- Inner support of a driven wheel: it carries one axle bearing and the gearmotor.
- Datum: axle axis, at the gearbox's face.
- Gearbox: 80 mm round body, pilot 49.97 × 2 mm, four M6 screws on a 66 mm circle, two level with the axle and two below at 60 degrees to them. On one side its motor flange, from 47 mm beside the axis, stands 2 mm past the gearbox's face, between 12 mm below the axis and 48 mm above.
- Bearing 6004-2RS, sealed on both sides (42 × 12 mm), from 3 to 15 mm off the gearbox's face. Its outer ring must be free to move 1 mm along the axle.
- A roller of up to 130 mm turns from 19 mm outward.
- Top plate: underside 124.5 mm above the axis, 80 mm wide. On a line 8 mm from the gearbox's face it has two M6 screws 56 mm apart and two 5 mm dowels 28 mm apart.
- Loads: 480 N at the bearing, 30 N·m gearbox reaction.
- Damp, dirty air. 40 needed yearly.

Gearbox and bearing must share one axis, or the axle binds in the hollow shaft. So this is a solid plate milled from 6061-T6 bar, with the 50 mm pilot recess and the 42 mm bearing seat bored in one set-up. The recess is 2.2 mm deep for a pilot 2 mm high: at 2 mm it would have nothing to spare, and the pilot could bottom before the gearbox's face seats. The bearing seat's 0.5 mm lead-in then ends 2.7 mm from that face, still short of the bearing at 3 mm.

Thickness is a sum: 2 mm of pilot, 1 mm of float and 12 mm of bearing make 15. I take 16, which stays 3 mm clear of the roller. The seat runs straight through with no shoulder, so the bearing can float.

The outline follows the 80 mm gearbox and top plate. At the top, 30 N·m plus 480 N × 124.5 mm is 90 N·m, about 6 MPa across that width less its holes. Dowels place the leg and two M6 screws hold it. The gearbox's screws thread straight into the plate. It is black anodised.

CAD program (OpenSCAD, mm):

```openscad
// Motor leg. Centres the gearbox; the inner bearing floats in its bore, and the outer one locates the axle.

$fn = 192;

BEARING_D = 42;
LEAD_IN = 0.5;
LEG_H = 124.5;
MOTOR_LEG_W = 80;
MOTOR_LEG_T = 16;
PILOT_D = 50;
PILOT_H = 2;
PILOT_ROOM = 0.2;  // lets the gearbox's face seat before its pilot bottoms
MOTOR_LEG_SCREW_X = 28;
MOTOR_LEG_DOWEL_X = 14;
LEG_THREAD = 18;
DOWEL_D = 5;
DOWEL_DEEP = 8;
DOWEL_GRIP = 0.03;
GEARBOX_PCD = 66;
SCREW_D = 6;
PITCH = 1;
eps = 0.01;

// A hole that runs along +z from the origin.
module drill(d, depth) {
    translate([0, 0, -eps])
        cylinder(d = d, h = depth + eps);
}

// Blind threads, drilled three pitches deeper.
module tap(size, depth) {
    drill(size, depth);
    drill(size - PITCH, depth + 3 * PITCH);
}

// Threads and dowel holes in a leg's upper end.
module leg_head(thickness, screw_x, dowel_x) {
    for (s = [-1, 1]) {
        translate([s * screw_x, LEG_H, thickness / 2])
            rotate([90, 0, 0])
                tap(SCREW_D, LEG_THREAD);
        translate([s * dowel_x, LEG_H, thickness / 2])
            rotate([90, 0, 0])
                drill(DOWEL_D - DOWEL_GRIP, DOWEL_DEEP);
    }
}

module motor_leg_outline() {
    circle(d = MOTOR_LEG_W);
    translate([-MOTOR_LEG_W / 2, 0])
        square([MOTOR_LEG_W, LEG_H]);
}

// Gearbox pilot and bearing bore, each with a lead-in.
module bore() {
    pilot_r = PILOT_D / 2;
    bearing_r = BEARING_D / 2;
    step = PILOT_H + PILOT_ROOM;
    rotate_extrude()
        polygon([
            [0, -eps],
            [pilot_r + LEAD_IN + eps, -eps],
            [pilot_r, LEAD_IN],
            [pilot_r, step],
            [bearing_r + LEAD_IN, step],
            [bearing_r, step + LEAD_IN],
            [bearing_r, MOTOR_LEG_T + eps],
            [0, MOTOR_LEG_T + eps]
        ]);
}

module gearbox_screws() {
    for (k = [0:3])
        rotate(180 + 60 * k)
            translate([GEARBOX_PCD / 2, 0, 0])
                drill(SCREW_D, MOTOR_LEG_T + eps);
}

difference() {
    linear_extrude(MOTOR_LEG_T)
        motor_leg_outline();
    bore();
    gearbox_screws();
    leg_head(MOTOR_LEG_T, MOTOR_LEG_SCREW_X, MOTOR_LEG_DOWEL_X);
}
```
